Please design the bearing ring between the cover of a pool robot and the pump head that turns on it. Datum: the turning axis and the flat top of the cover's collar, z = 0.

The collar is flat out to 60 mm radius. Its bore is 66.0 mm at the top and 65.8 at z −10, where it ends. A trimmed moulding stub, about 5 mm across, stands a few tenths proud of the collar at 45 mm radius. The head's neck is 60.0 mm across at z +5 and 59.6 at z −12; the head's flat underside is at z +5. Four screw heads hang from it down to z +2.6, and sweep round between 53.5 and 61.3 mm radius. A washer below bears on the bore's lower end and must not touch this ring.

On land the head rests on the ring with 12 N. In water it is weightless, pushes sideways with 1.5 N and has only 38 mN m to turn itself. Water is the only lubricant. The ring should be replaceable. 60,000 a year.

Friction decides the material: HDPE on wet ABS, at about 0.2, costs 1.5 N × 0.2 × 30 mm = 9 mN m of the 38 available. It is injection moulded and lies loose in the cover, so it can be changed.

The sleeve has a 60.6 mm bore, 0.3 mm of play round the neck, and stops at z −9.6, clear of the washer. A flange 114 mm across and 1.6 mm thick at its edge keeps it level on the collar; the screw heads pass 1.0 mm above that edge.

The head stands on a narrow lip at z +5, only 1.8 mm wide, so little area rubs; 12 N over 357 mm² is 0.03 MPa. A groove under the flange, 0.8 mm deep between 40 and 50 mm radius, bridges the stub. Without it the ring would rock. The upper face rises by the same 0.8 mm from there in to the sleeve, so the wall doesn't thin over the groove; between groove and sleeve it is 2.4 mm thick.

The part in CadQuery (millimetres):

```python
"""Swivel ring. The head turns in its bore, and on land stands on its narrow top face. It lies loose in the cover, to be changed.
The collar's flat top, z = 0 in the brief, is at z = 138 here."""

import cadquery as cq

COLLAR_R, COLLAR_Z, SWIVEL_R, SWIVEL_Z = 62, 138, 33, 128
RING_GROOVE_R, RING_GROOVE_H = (40, 50), 0.8  # the swivel ring's flange bridges the stub of the cover's sprue
VOLUTE_Z = 143
NECK_R = 30

bore, low, top = NECK_R + 0.3, SWIVEL_Z + 0.4, COLLAR_Z + 1.6
(inner, outer), rise = RING_GROOVE_R, RING_GROOVE_H
groove = [(inner, COLLAR_Z), (inner + rise, COLLAR_Z + rise), (outer - rise, COLLAR_Z + rise), (outer, COLLAR_Z)]
ring = (
    cq.Workplane("XZ")
    .polyline([
        (bore + 0.2, low), (SWIVEL_R - 0.7, low), (SWIVEL_R - 0.3, low + 0.6), (SWIVEL_R - 0.15, COLLAR_Z), *groove, (COLLAR_R - 5, COLLAR_Z),
        (COLLAR_R - 5.1, top), (outer + rise, top), (outer, top + rise), (SWIVEL_R, top + rise), (SWIVEL_R - 0.5, VOLUTE_Z), (bore + 0.4, VOLUTE_Z), (bore, VOLUTE_Z - 0.4),
    ])
    .close()
    .revolve(360, (0, 0, 0), (0, 1, 0))
)

result = ring
```
